An ankle joint needs a fixed stop. The part stands on a bracket that turns with the foot and runs in a curved slot in the shank bar, 30 mm from the ankle axis. The slot's ends limit the foot's travel.

From the bracket's outer face: the bar begins at 4 mm and ends at 16, and nothing may stand out beyond it. The slot is 12.5 mm wide. The bracket is 8 mm thick with a 12 mm reamed hole. An M6 countersunk screw comes through it from the foot's side and reaches 12 mm beyond the outer face.

Worst case is 500 N at the toe, 140 mm from the axis. The joint moves at every step, near the floor, where it gets wet. One per ankle, two ankles, 200 a year.

The levers turn 500 N at the toe into 500 × 140 / 30 = 2,330 N on the peg. It acts about 9.5 mm out from the bracket, so the foot of the peg matters most.

A spigot 4 mm long fits the reamed hole and takes the shear, 28 MPa, so the screw needn't. A collar 20 mm across spreads the tilting moment of 22 N m: about its edge the screw needs 2.3 kN, where a plain 12 mm peg would ask 3.7. The collar is 3 mm thick and stays 1 mm clear of the bar.

The shank is 12 mm, with 0.5 mm of play in the slot, and ends 1 mm below the bar's outer face. Bending above the collar is 95 MPa round the M6 hole. Stainless 303 bears that, resists the wet and turns well. The thread runs right through.

The model, in CadQuery:

```python
"""Stop peg."""

import cadquery as cq

BAR_T = 12
ANKLE_GAP = 4
STOP_D = 12
STOP_COLLAR_D, STOP_COLLAR_T, STOP_SPIGOT = 20, 3, 4  # the stop peg stands on its collar, with a spigot in the ankle bracket
LEAD_IN = 0.4
SLIP = 0.02  # play for a part that is slid in

STOP_LENGTH = ANKLE_GAP + BAR_T - 1

# collar
stop = (
    cq.Workplane("XY")
    .circle(STOP_COLLAR_D / 2)
    .extrude(STOP_COLLAR_T)
    .faces("<Z").edges().chamfer(0.2)
    .faces(">Z").edges().chamfer(LEAD_IN)
)

# spigot
stop = (
    stop.faces("<Z").workplane()
    .circle((STOP_D - SLIP) / 2)
    .extrude(STOP_SPIGOT)
    .faces("<Z").edges().chamfer(LEAD_IN)
)

# peg
stop = (
    stop.faces(">Z").workplane()
    .circle(STOP_D / 2)
    .extrude(STOP_LENGTH - STOP_COLLAR_T)
    .faces(">Z").edges().chamfer(LEAD_IN)
)

# tapped hole, right through
stop = stop.faces(">Z").workplane().hole(6)

result = stop
```
